Pressure tries to push a filter's shaft out through its gland. This part stops it, and does so on every one of the 1,500 filters built a year.

The datum is the underside of a fixed bronze bearing flange, 24 across, whose bore is chamfered out to 15. The part sits directly below and turns against it. The shaft is 13.9 stainless with a 5 mm cross hole 6 mm below the datum, for a spring pin 5 × 22. The chamber round it is 44 across and carries the clean flow, so keep the part small.

Thrust is about 250 N in normal use and 3.1 kN if the screen blocks completely. The liquid is oil or resin at up to 80 °C.

The collar is turned from 316, which runs well against bronze and matches the shaft.

An outside of 22 equals the pin's length, so the pin ends flush and nothing sticks out into the flow. With 0.5 edge breaks, the collar bears on the flange from 15 to 21 across. That is 170 mm², or 18 MPa at 3.1 kN.

It is 12 long with the cross hole in the middle, which leaves 3.5 of metal on either side of the pin. The walls are 4 thick, so the pin bears on 2 × 4 × 5 = 40 mm², about 78 MPa at the worst thrust. The 14 bore slides over the shaft with 0.1 clearance.

The model, in FreeCAD:

```python
"""Thrust collar. Its lower face lies on z = 0; its upper face, at z = 12, meets the bearing flange's underside."""

import FreeCAD as App
import Part
from FreeCAD import Vector

BREAK = 0.5  # edge break on turned pieces
BORE = 14
COLLAR_D, COLLAR_T, PIN_D = 22, 12, 5

collar = Part.makeCylinder(COLLAR_D / 2, COLLAR_T).cut(
    Part.makeCylinder(BORE / 2, COLLAR_T)
)
rims = [e for e in collar.Edges if isinstance(e.Curve, Part.Circle)]
collar = collar.makeChamfer(BREAK, rims)

pin_hole = Part.makeCylinder(
    PIN_D / 2, 2 * COLLAR_D, Vector(0, -COLLAR_D, COLLAR_T / 2), Vector(0, 1, 0)
)

result = collar.cut(pin_hole)
Part.show(result)
```
